- Links two joints of a robot's wrist or neck: it turns with a hollow spindle, and holds the servo that swings a fork.
- Datum: the fork's axis along x, z toward the spindle.
- Spindle: 19.98 outside, 15 inside for leads. It enters from z = 58 down to 48.2, with a 3.5 mm cross hole along x at z = 53. A ring bears on the face at z = 58.
- Servo: body 40 x 20, from z = -10 to 30. Its tabs seat at x = 7.5, with holes at y = ±5, z = -14 and 34. Its horn's disc starts at x = 20.5.
- Brake plate: seats at x = -19.5, with M3 screws at y = ±8.5, z = 52.5.
- Fork: swings 46.5 degrees each way. Its back passes 22 mm from the axis. Two M3 screw heads on the back, at x = ±13, stand in to 20.35 mm.
- Servo torque up to 4.5 N m.
- 30 a year.

The servo has to hang beside the fork's axis while the spindle sits above it, so the piece is an L: a head 11 mm high and one leg 7.5 mm thick. It is milled from solid 6061-T6, because socket, servo seat and brake seat must stay square to each other.

The head has a 20 mm socket, 10 deep, with a 15 mm way on through for the leads. Two M5 threads meet the spindle's cross hole. Dog-point screws there set the angle, and can neither slip nor pull off.

The leg's window passes the servo's body and leaves 3.7 mm on each side. Full servo torque pushes the lower screws sideways with 4.5 / 0.048 = 94 N. Shared by two strips, that bends each with 47 x 20 = 940 N mm, or 55 MPa.

The leg ends 18.5 mm below the axis. Square corners would reach 23.2 mm and strike the fork's back at 22. Rounded to 8 mm, they would reach 20.1, which clears the fork's screw heads by only 0.25 mm. A bent fork can vary by as much, so the corners are rounded to 10 mm. They reach 19.4, and leave 0.95.

The model, in build123d:

```python
"""Carrier. About the flex axis: a socket for the spindle, and a leg for the servo."""

import math
from build123d import *

BOTH = (1, -1)
PITCH = {2: 0.4, 2.5: 0.45, 3: 0.5, 4: 0.7, 5: 0.8, 6: 1.0, 8: 1.25, 10: 1.5}
LEAD_IN = 0.5
THREAD = {"pelvis": 10, "cheek": 13.5, "block": 9.5, "housing": 7.5, "twist shaft": 12, "wrist": 7, "bridge": 9, "carrier": 8}  # depths of the blind threads
BEARINGS = {"6900": (10, 22, 6, 13.8, 14.4), "6804": (20, 32, 7, 23.8, 24.4), "6806": (30, 42, 7, 34.4, 35)}  # bore, outside, width, rings' inner edges
FOREARM = 283
FORE_END = -224
SERVO = (40, 20, 33)
SERVO_NOSE = 10
SERVO_TABS = (6.5, 9)
SERVO_HOLES = (48, 10)
SPINDLE_WAY = 15
CARRIER_TOP, CARRIER, CARRIER_SEAT, CARRIER_LEG = FORE_END - 1, (14, 19.5, 11), 10, (7.5, 15)
SPINDLE_D = BEARINGS["6804"][0]
DOG_SCREW = (5, 10)
FLEX_FACE = CARRIER_LEG[0] + SERVO_TABS[0]
BRAKE_SCREWS = 17
X, Y, Z = Vector(1, 0, 0), Vector(0, 1, 0), Vector(0, 0, 1)
ABOVE = (Align.CENTER, Align.CENTER, Align.MIN)
CUT = Mode.SUBTRACT


def at(point, way=Z, across=None):
    """A place whose z points along way."""
    way = Vector(way)
    return Plane(point, x_dir=across or (X if abs(way.normalized().X) < 0.9 else Y), z_dir=way).location


def polar(r, angle):
    return r * math.cos(math.radians(angle)), r * math.sin(math.radians(angle))


def corners_of(size, centre=(0, 0), z=0):
    return [(centre[0] + a * size[0] / 2, centre[1] + b * size[1] / 2, z) for a in BOTH for b in BOTH]


def boss(points, way, d, length, mode=Mode.ADD):
    with Locations(*(at(p, way) for p in points)):
        Cylinder(d / 2, length, align=ABOVE, mode=mode)


def bore(points, way, d, depth):
    boss(points, way, d, depth, CUT)


def tapped(points, way, m, depth):
    """A blind thread; its core hole goes three pitches deeper."""
    bore(points, way, m, depth)
    bore(points, way, round(m - PITCH[m], 1), depth + 3 * PITCH[m])


def lead_in(points, way, d):
    with Locations(*(at(p, way) for p in points)):
        Cone(d / 2 + LEAD_IN, d / 2, LEAD_IN, align=ABOVE, mode=CUT)


def seat(point, way, d, depth):
    bore([point], way, d, depth)
    lead_in([point], way, d)


def block(xs, ys, zs, mode=Mode.ADD):
    with Locations(tuple(sum(v) / 2 for v in (xs, ys, zs))):
        Box(*(abs(b - a) for a, b in (xs, ys, zs)), mode=mode)


def prism(plane, shape, low, high, mode=Mode.ADD):
    """A sketch on a plane, drawn out from low to high along the plane's normal."""
    extrude(plane.offset(low) * shape, amount=high - low, dir=plane.z_dir, mode=mode)


def rounded(width, height, radius, centre=(0, 0)):
    with BuildSketch() as sketch, Locations(centre):
        RectangleRounded(width, height, radius)
    return sketch.sketch


def belt(circles):
    """The outline that a cord takes round circles (x, y, radius), given anticlockwise."""
    leaves = []
    for (x0, y0, r0), (x1, y1, r1) in zip(circles, [*circles[1:], circles[0]]):
        leaves.append(math.degrees(math.atan2(y1 - y0, x1 - x0) - math.acos((r0 - r1) / math.hypot(x1 - x0, y1 - y0))))
    edges = []
    for k, (x, y, r) in enumerate(circles):
        start, sweep = leaves[k - 1], (leaves[k] - leaves[k - 1]) % 360
        a, m, b = (Vector(x, y) + Vector(polar(r, start + sweep * t)) for t in (0, 0.5, 1))
        nx, ny, nr = circles[(k + 1) % len(circles)]
        edges += [Edge.make_three_point_arc(a, m, b), Edge.make_line(b, Vector(nx, ny) + Vector(polar(nr, leaves[k])))]
    return Face(Wire(edges))


def servo_holes(z=0): return corners_of(SERVO_HOLES, (SERVO[0] / 2 - SERVO_NOSE, 0), z)


def servo_window(): return rounded(SERVO[0] + 0.6, SERVO[1] + 0.6, 2, (SERVO[0] / 2 - SERVO_NOSE, 0))


FLEX_SERVO = at((FLEX_FACE, 0, 0), X, Z)


def carrier_outline():
    half, top = CARRIER[0], FOREARM + CARRIER_TOP
    return belt([(half - 10, -8.5, 10), (half - 1, top - 1, 1), (1 - half, top - 1, 1), (10 - half, -8.5, 10)])


def brake_screws(z=0): return [(s * BRAKE_SCREWS / 2, FOREARM + CARRIER_TOP - CARRIER[2] / 2, z) for s in BOTH]


(half, front, height), top = CARRIER, FOREARM + CARRIER_TOP
with BuildPart() as part:
    prism(Plane.YZ, carrier_outline(), -front, front)
    for side in ((-front, CARRIER_LEG[0]), (CARRIER_LEG[1], front)):
        block(side, (-half, half), (-top, top - height), CUT)
    prism(Plane(FLEX_SERVO), servo_window(), CARRIER_LEG[0] - FLEX_FACE, CARRIER_LEG[1] - FLEX_FACE, CUT)
    bore([(CARRIER_LEG[0], y, z) for z, y, _ in servo_holes()], X, 3, CARRIER_LEG[1] - CARRIER_LEG[0])
    seat((0, 0, top), -Z, SPINDLE_D, CARRIER_SEAT)
    bore([(0, 0, top)], -Z, SPINDLE_WAY, height)
    bore([(front, 0, top - CARRIER_SEAT / 2)], -X, DOG_SCREW[0], 2 * front)
    tapped([(-front, y, z) for y, z, _ in brake_screws()], X, 3, THREAD["carrier"])

result = part.part
```
